On the 15 mm journal of a ball screw, one of these spacers sits on each side of a bearing pair, and a locknut squeezes the stack against the screw's 20 mm shoulder. The bearings' inner rings are 20.4 outside, and a rubber lip seal for a 20 mm shaft runs on each spacer, somewhere between 1.1 and 5.5 from the bearing's face. It turns at up to 3,000 rpm, carries as much as 3,840 N of thrust besides the nut's clamping force, meets grease and some fine dust, and is needed 2,000 times a year.

The lip would wear a groove in soft steel: at 3,000 rpm it rubs at π x 0.020 x 50 = 3.1 m/s. The collar is therefore turned from C45, hardened to about 50 HRC and then ground all over. Grinding also makes the end faces parallel; if they weren't, the locknut would bend the screw.

A length of 6 covers the seal's whole range and leaves 0.5 beyond it. The outside is 20 for the seal, which also lets it press on the inner ring alone. The bore is 15.02, a close slide on the journal.

All edges are broken by 0.3, so the lip isn't cut when the collar enters. The end faces that remain are 104 mm², and the peak thrust puts 37 MPa on them, little for this steel.

The model, in build123d:

```python
"""Collar."""

from build123d import *

MOUTH = 0.3  # chamfer at all four edges
JOURNAL_D = 15
COLLAR_D, COLLAR_LEN, COLLAR_PLAY = 20, 6, 0.02


def ring(bore, outside, width, edge=MOUTH):
    """A ring on z = 0 with all four edges broken."""
    with BuildPart() as body:
        with BuildSketch():
            Circle(outside / 2)
            Circle(bore / 2, mode=Mode.SUBTRACT)
        extrude(amount=width)
        chamfer(body.edges().filter_by(GeomType.CIRCLE), edge)
    return body.part


with BuildPart() as collar:
    add(ring(JOURNAL_D + COLLAR_PLAY, COLLAR_D, COLLAR_LEN))

result = collar.part
```
